Two angular contact bearings carry the thrust of a ball screw. This part keeps them in their housing.

- The bearings are 32 mm across outside. The outer ring stands 0.3 mm out of the housing and must be clamped; its flat face is 26.6 mm across inside. The inner ring, 20.4 mm across, turns and must not be touched.
- The housing has M4 threads on a 30 mm square about the axis. Its face reaches 33 mm to each side, 21 mm up and 31 mm down, and the part must stay within it.
- A 20 mm spacer turns on the shaft. A lock nut, 22 mm square, turns with it from 7 mm beyond the bearing.
- Peak thrust toward this part: 2,155 N.
- Enclosed, lightly greased. Needed: 120 a year.

The space to the lock nut is 7 mm, and that governs the thickness. At 5 mm the cap leaves 2 mm for the turning nut.

It must still hold 2,155 N. Each of the four M4 screws takes 539 N, and must be tightened beyond that, or the ring lifts. At 1 N m a screw pulls with about 1,250 N. The cap touches only the ring, so this pull bends it too. It is weakest across the middle, where the bore leaves 6.5 mm at each side. On either half two screws pull 15 mm from that line and the ring presses about 9.5 mm from it, so each narrow section bends with at most (1,250 + 539) × 5.5 = 9,800 N mm. That is about 360 MPa. 6061-T6, in which the cap is drawn, yields at 240 MPa and is too weak. The cap must be made of C45 steel instead, quenched and tempered, which yields at about 490 MPa. The usual 3 N m for an M4 would bend even that, so the screws are tightened to 1 N m, with medium thread locker.

The bore is 28 mm. It bears on the outer 2 mm of the ring and stays 4 mm from the spacer all round. The back is plain and flat: since the ring stands 0.3 mm proud, the cap meets it before the housing, and no register has to be cut.

The outline is a 41 mm square with 4 mm corners, just inside the top of the housing. It is milled from bar, with four 4.5 mm holes.

The part in build123d (millimetres):

```python
"""Bearing cap 20."""

from collections import namedtuple
from build123d import *

EX = Vector(1, 0, 0)
EZ = Vector(0, 0, 1)
CLEAR = {3: 3.4, 4: 4.5, 5: 5.5, 6: 6.6, 8: 9}
Screw = namedtuple("Screw", "d nut_d flange_d flat circle bolt journal drive_end bearing_d bearing_w tail tail_bearing_d trough block_holes cap_holes stop_holes")
SCREW_20 = Screw(20, 36, 58, 44, 47, 6, 15, 12, 32, 9, 15, 32, 68, 51, 30, 44)  # DIN 69051 nut, 7002 and 6002 bearings
CAP_T = 5


def grid(dx, dy, z=0, at=(0, 0)):
    """The corners of a rectangle about a point; a side of 0 gives a pair."""
    return [(at[0] + x, at[1] + y, z) for x in sorted({-dx / 2, dx / 2}) for y in sorted({-dy / 2, dy / 2})]


def block(x, y, z, r=0, mode=Mode.ADD):
    """A box between pairs of limits, its upright edges rounded by r. A single number is a width about 0."""
    (x0, x1), (y0, y1), (z0, z1) = (sorted(s) if isinstance(s, tuple) else (-s / 2, s / 2) for s in (x, y, z))
    with BuildSketch(Plane(((x0 + x1) / 2, (y0 + y1) / 2, z0), x_dir=EX), mode=Mode.PRIVATE) as outline:
        if r:
            RectangleRounded(x1 - x0, y1 - y0, r)
        else:
            Rectangle(x1 - x0, y1 - y0)
    extrude(outline.sketch, z1 - z0, mode=mode)


def boss(spots, d, length, way=EZ, mode=Mode.ADD):
    with Locations(*[Plane(p, z_dir=way).location for p in spots]):
        Cylinder(d / 2, length, align=(Align.CENTER, Align.CENTER, Align.MIN), mode=mode)


def drill(spots, d, depth, way=-EZ):
    boss(spots, d, depth, way, Mode.SUBTRACT)


s = SCREW_20

with BuildPart() as cap:
    block(s.cap_holes + 11, s.cap_holes + 11, (0, CAP_T), 4)
    drill([(0, 0, CAP_T)], s.bearing_d - 4, CAP_T)
    drill(grid(s.cap_holes, s.cap_holes, CAP_T), CLEAR[4], CAP_T)

result = cap.part
```
